A resolver's case, 37 mm across, must be clamped to a motor housing, yet turn freely for setting when its screws are slack. Three clamps do this, 6,000 a year, each on an M3 thread 22.5 mm from the shaft axis. From the face round those threads, the case's rim rises 1.0 mm. Above the rim runs a groove 2 mm wide with a floor 33.5 mm across. The case weighs 60 g and feels only the machine's vibration. The place is dry, under a lid.

A round clamp has no wrong way to turn, so the fitter slides it into the groove and drives the screw. It is turned complete from free-cutting bar in one holding, then zinc-plated.

The disc is 11 across and 1.6 thick, so it enters the 2 mm groove. It reaches in to 17.0 from the axis: 1.5 over the rim, and 0.25 short of the groove's floor. The hub is 7 across and passes the case with 0.5 to spare.

The clamping lies in the foot. It is 0.8 high under the disc, while the rim stands 1.0 above the face. The disc therefore meets the rim first, and the screw then tips the clamp onto its foot and presses the case down.

The hole is 3.2 for the M3 screw, and a 2 mm crown carries the screw's head.

CAD program (CadQuery, mm):

```python
"""Resolver cleat."""

import cadquery as cq

RESOLVER_SEAT = 2
RESOLVER_RIM = 3
CLEAT_D, CLEAT_T, CLEAT_HUB_D, CLEAT_CROWN, CLEAT_HOLE_D = 11, 1.6, 7, 2, 3.2
CLEAT_PINCH = 0.2  # a cleat meets the resolver's rim first, then tips onto its foot
CLEAT_FOOT = RESOLVER_RIM - RESOLVER_SEAT - CLEAT_PINCH
CLEAT_H = CLEAT_FOOT + CLEAT_T + CLEAT_CROWN

hole, hub, rim, top = CLEAT_HOLE_D / 2, CLEAT_HUB_D / 2, CLEAT_D / 2, CLEAT_FOOT + CLEAT_T
cleat = (
    cq.Workplane("XZ")
    .polyline([(hole, 0), (hub, 0), (hub, CLEAT_FOOT), (rim, CLEAT_FOOT), (rim, top), (hub, top), (hub, CLEAT_H), (hole, CLEAT_H)])
    .close()
    .revolve(360, (0, 0), (0, 1))
)

result = cleat
```
